- Closes the outer end of a crawler's final drive, and turns with it.
- Datum: the ring gear's end face, 228 across, with a socket of 190 diameter and 9 depth.
- Sealed in the socket by an O-ring of 185 x 3.
- Twelve M8 socket screws on 207 pass through cover and ring gear; each clamps with 25 kN.
- A gear carrier of 150 diameter turns inside, up to 2 below the datum. Its planet gears reach out to 183 across, up to 9.3 below the datum. On the axis, a 16 mm bronze pad is pressed into the cover to stop a floating shaft.
- Gear oil is filled, checked at axle height and drained here, through M12 x 1.5 plugs: thread reach 12, head 17, copper ring 1.5.
- Stones and mud strike the outside. 200 a year.

Everything here is concentric except the screw and plug holes, so the cover is turned from a slice of C45 bar, at least 22 thick to take in the spigot. Its plate is 228 across to match the ring gear, and 14 thick.

That thickness serves the screws: counterbores of 14 x 8 sink their heads flush, away from stones, and leave 6 mm under them. The plugs sit in 3 mm recesses and stand 1.5 proud. With the copper ring under its head, a plug's thread ends half a millimetre short of the inside face, clear of the carrier.

A spigot of 189.9, 8 long, centres the cover and carries the O-ring's groove. It is hollowed to 168, so the carrier turns inside it with 9 mm to spare. The planet gears reach out under the spigot's end, 1.3 mm from it, so it must not be made longer.

Two plug holes lie opposite each other, 78 from the axis. The third is 40 out, square to them. With the first two upright, one fills, one drains, and the third shows oil at axle height.

The pad's seat is 7 deep, which leaves 7 of steel behind it.

The model, in CadQuery:

```python
"""End cover. z points outward along the axis; the datum, the ring gear's end face, lies at z = 143."""

import math
import cadquery as cq

DRUM_R = 114
DRUM_END = 143
RING_SOCKET, SPIGOT_L, SPIGOT_PLAY = 190, 8, 0.1  # the ring gear's socket; the spigot's length, and its play in the socket
COVER_T, COVER_INSIDE, COVER_RECESS_R = 14, 143, 84
COVER_SCREWS = 12
COVER_SCREW = 8
COVER_SCREW_HOLE = 9
COVER_PCD = 207
COVER_COUNTERBORE = 14
PLUG_PLACES, PLUG_D, PLUG_SPOT, PLUG_SINK = ((78, 0), (40, 90), (78, 180)), 12, 19, 3  # fill, level, drain: radius, angle
O_RING_ID = 185
O_RING_GROOVE = 4
THRUST_PAD_D, THRUST_PAD_SINK = 16, 7


def polar(radius, angle, centre=(0, 0)):
    return (centre[0] + radius * math.cos(math.radians(angle)), centre[1] + radius * math.sin(math.radians(angle)))


def half_section(points):
    """Half the section of a round piece, from (radius, z) corners."""
    return cq.Workplane("XZ").polyline(points).close()


def ring_section(bore, outside, bottom, top):
    return half_section([(bore / 2, bottom), (outside / 2, bottom), (outside / 2, top), (bore / 2, top)])


SPIGOT_R = (RING_SOCKET - SPIGOT_PLAY) / 2


def o_ring_groove(z):
    return ring_section(O_RING_ID, RING_SOCKET, z - O_RING_GROOVE / 2, z + O_RING_GROOVE / 2)


COVER_FACE = DRUM_END + COVER_T
O_RING_Z = DRUM_END - SPIGOT_L / 2


def cover_outside():
    return [(SPIGOT_R - 1, DRUM_END - SPIGOT_L), (SPIGOT_R, DRUM_END - SPIGOT_L + 1), (SPIGOT_R, DRUM_END), (DRUM_R, DRUM_END), (DRUM_R, COVER_FACE - 1.5), (DRUM_R - 1.5, COVER_FACE)]


cover = half_section(
    [(0, COVER_INSIDE), (COVER_RECESS_R, COVER_INSIDE), (COVER_RECESS_R, DRUM_END - SPIGOT_L), *cover_outside(), (0, COVER_FACE)]
).revolve(360, (0, 0, 0), (0, 1, 0))
cover = cover.cut(o_ring_groove(O_RING_Z).revolve(360, (0, 0, 0), (0, 1, 0)))
cover = cover.cut(cq.Workplane("XY", origin=(0, 0, COVER_INSIDE)).circle(THRUST_PAD_D / 2).extrude(THRUST_PAD_SINK))
cover = (
    cover.faces(">Z")
    .workplane(origin=(0, 0, COVER_FACE))
    .polarArray(COVER_PCD / 2, 0, 360, COVER_SCREWS)
    .cboreHole(COVER_SCREW_HOLE, COVER_COUNTERBORE, COVER_SCREW)
)
cover = (
    cover.faces(">Z")
    .workplane(origin=(0, 0, COVER_FACE))
    .pushPoints([polar(*place) for place in PLUG_PLACES])
    .cboreHole(PLUG_D, PLUG_SPOT, PLUG_SINK)  # DIN 908 plugs, M12 x 1.5
)

result = cover
```
